Five fans stand in a row across a rack server, and a wall before them and another behind them hold them and stop air from slipping past. Each fan is 80 x 80 x 56 mm with 4.3 mm holes on a 71.5 mm square. The fans sit at 83.3 mm centres with their axes 44 mm above the chassis underside, and weigh 330 g each. The chassis is 436 mm wide inside; its floor's top is at 1 mm and the cover's underside at 87 mm. The floor has flush 3.2 mm rivet holes at 0, ±90 and ±203 mm from the centre, 37 mm from the fans' mid-plane. Leads up to 6 mm thick must pass at both upper corners, where clip-on plastic trim for 1 mm sheet, 0.6 mm thick over the edge, keeps them off the bare steel. 6,000 walls a year, two per machine.

The rivet positions are the same before and behind the fans, so one symmetrical piece can do both jobs, turned round. It is 1 mm galvanised steel, turret-punched and folded: 6,000 a year doesn't call for a large die.

Five 74 mm bores leave 9.3 mm strips between fans. Only 6 mm remains above each bore, so I fold the top edge into a 9.5 mm flange that stiffens it. A 14.5 mm foot takes the five rivets. Both bends turn away from the fans, which keeps the face against them flat.

Each fan is held at its two upper holes, through 5.3 mm clearance holes. The lower corners only bear against the wall.

The wall stops 2.5 mm short of the chassis sides. A notch 7 mm wide, from 73 mm height upward, makes room at each end for the leads.

CAD program (CadQuery, mm):

```python
"""Fan wall. Stands behind the fans, and turned round before them."""

import cadquery as cq

WIDTH = 440
HEIGHT = 88
T = 1  # chassis sheet; the inside bend radius is one thickness
SIDE, CEILING = WIDTH / 2 - T, HEIGHT - T  # outside of the pan's walls, underside of the covers
SINK_D = 4.6
HOLE_D = 3.2
SIDES = (-1, 1)
FAN_D = 56
FAN_BORE = 74
FAN_HOLES = 71.5
FAN_PITCH = 83.3
FAN_Z = 44
FAN_X = [(i - 2) * FAN_PITCH for i in range(5)]
FAN_WALL, FAN_WALL_HALF = FAN_D / 2, SIDE - T - 2.5
WAY_X, WAY_Z = FAN_WALL_HALF - 7, 73  # corner of the notches for the leads

WALL_FEET = [(x, FAN_WALL + 9) for x in (-203, -90, 0, 90, 203)]
FAN_SCREWS = [(x + s * FAN_HOLES / 2, FAN_Z + FAN_HOLES / 2) for x in FAN_X for s in SIDES]


def fold(half, flange_y, flange_z, web_z):
    """Bent sheet: a flange whose outside is at flange_z, and a web from there to web_z."""
    s = 1 if web_z > flange_z else -1
    return (
        cq.Workplane("YZ")
        .moveTo(flange_y, flange_z)
        .lineTo(FAN_WALL + 2 * T, flange_z)
        .tangentArcPoint((FAN_WALL, flange_z + s * 2 * T), relative=False)
        .lineTo(FAN_WALL, web_z)
        .lineTo(FAN_WALL + T, web_z)
        .lineTo(FAN_WALL + T, flange_z + s * 2 * T)
        .tangentArcPoint((FAN_WALL + 2 * T, flange_z + s * T), relative=False)
        .lineTo(flange_y, flange_z + s * T)
        .close()
        .extrude(half, both=True)
    )


half = FAN_WALL_HALF
wall = fold(half, FAN_WALL + 14.5, T, CEILING - T)
wall = wall.union(fold(half - 10, FAN_WALL + 9.5, CEILING, CEILING - 4))

front = cq.Workplane("XZ", origin=(0, FAN_WALL, 0))
wall = wall.cut(front.pushPoints([(x, FAN_Z) for x in FAN_X]).circle(FAN_BORE / 2).extrude(-T))
for s in SIDES:
    notch = front.polyline(
        [
            (s * half, WAY_Z),
            (s * WAY_X, WAY_Z),
            (s * WAY_X, CEILING - 2 * T),
            (s * (half - 10), CEILING - 2 * T),
            (s * (half - 10), CEILING),
            (s * half, CEILING),
        ]
    ).close().extrude(-T)
    wall = wall.cut(notch)

wall = wall.cut(front.pushPoints(FAN_SCREWS).circle(5.3 / 2).extrude(-T))
wall = (
    wall.copyWorkplane(cq.Workplane("XY", origin=(0, 0, 2 * T)))
    .pushPoints(WALL_FEET)
    .cskHole(HOLE_D, SINK_D, 90, depth=T)
)

result = wall
```
